The charging lever of our circuit breaker pushes a ratchet round by a pawl. Please design the pivot that carries this pawl on the lever. One per breaker, 3,000 a year.

Distances are from the lever's inner face, along the pivot's axis. The lever is tempered steel, 5 thick, with an 8 mm hole. The ratchet lies from 8.5 to 18.5. The pawl is 8 thick with an 8 mm bore, and should run over the ratchet with little end play; it must swing freely and stay on.

At 23 there is the foot of a fixed stop. The stop itself, 12 in diameter, comes within 14.3 of the pivot's axis, centre to centre. On the lever's outer face, the return spring passes only 3 mm away.

The heaviest pull on the lever puts 1.0 kN across the pivot, at the pawl's middle. Expect 15,000 chargings of six strokes each, greased at assembly.

The tight place is outside the lever, where the spring leaves 3 mm. An M6 nut is 5.2 high and wouldn't fit. So the stud's shank is pressed through the lever and riveted over, with a head only 1.5 high. This needs steel that can be upset cold: drawn 23MnB4, turned, then orbitally riveted.

A collar, 12 in diameter and 8 long, holds the pawl off the lever and over the ratchet. It also spreads the bending load on the lever's face, and passes the stop with 2.3 mm to spare.

The journal is 7.94 in diameter for the pawl's 8 mm bore. An E-clip in a groove leaves 8.2 mm for the pawl's 8, so it swings freely and can't come off. The end, at 18.3, is 4.7 clear of the stop's foot.

The weakest section is the 8 mm shank at the lever's face. Without the collar's help it would see 1,000 N x 12.1 mm / 50.8 mm³ = 238 MPa, which the drawn steel can bear.

The model, in CadQuery:

```python
"""Drive stud, drawn as riveted into the lever.

It is turned with a straight shank, 8.03 in diameter and 7.5 long: 5 for the lever, and 2.5 that the riveting upsets into the head.
"""

import cadquery as cq


def span(middle, size):
    return (middle - size / 2, middle + size / 2)


HANDLE_LEVER_X = (66, 71)
HANDLE_LEVER_T = HANDLE_LEVER_X[1] - HANDLE_LEVER_X[0]
STUD_SHOULDER = 8
STUD_JOURNAL = 8.2
RIVET_H = 1.5
CLIPS = {4: (9, 0.7), 5: (11, 0.7), 6: (12, 0.7), 8: (16, 1), 12: (23, 1.3)}
FIT, TIGHT = 0.06, 0.03  # off a running shaft; onto a pressed one


def grooves(size, *places):
    """Grooves for DIN 6799 E-clips, by their middles."""
    cutter = cq.Workplane("XY")
    for at in places:
        low, high = span(at, CLIPS[size][1] + 0.05)
        ring = (
            cq.Workplane("XY", origin=(0, 0, low))
            .circle(CLIPS[size][0] / 2)
            .circle(size / 2)
            .extrude(high - low)
        )
        cutter = cutter.add(ring)
    return cutter.combine()


def beside(face, size, side=1):
    """The middle of an E-clip that lies against a face."""
    return face + side * (CLIPS[size][1] / 2 + 0.05)


STUD_CLIP = beside(STUD_JOURNAL, 6)


def rivet_end(d, grip):
    """A shank that is pressed through a plate and riveted over behind it."""
    head = 1.3 * d
    return (
        cq.Workplane("XY", origin=(0, 0, -grip - RIVET_H))
        .circle(head / 2)
        .extrude(RIVET_H)
        .faces(">Z")
        .workplane()
        .circle((d + TIGHT) / 2)
        .extrude(grip)
    )


grip = HANDLE_LEVER_T
collar = (12, STUD_SHOULDER)
shank = 8
end = 18.3

result = (
    rivet_end(shank, grip)
    .faces(">Z")
    .workplane()
    .circle(collar[0] / 2)
    .extrude(collar[1])
    .faces(">Z")
    .workplane()
    .circle((8 - FIT) / 2)
    .extrude(end - collar[1])
    .cut(grooves(6, collar[1] + STUD_CLIP))
)
```
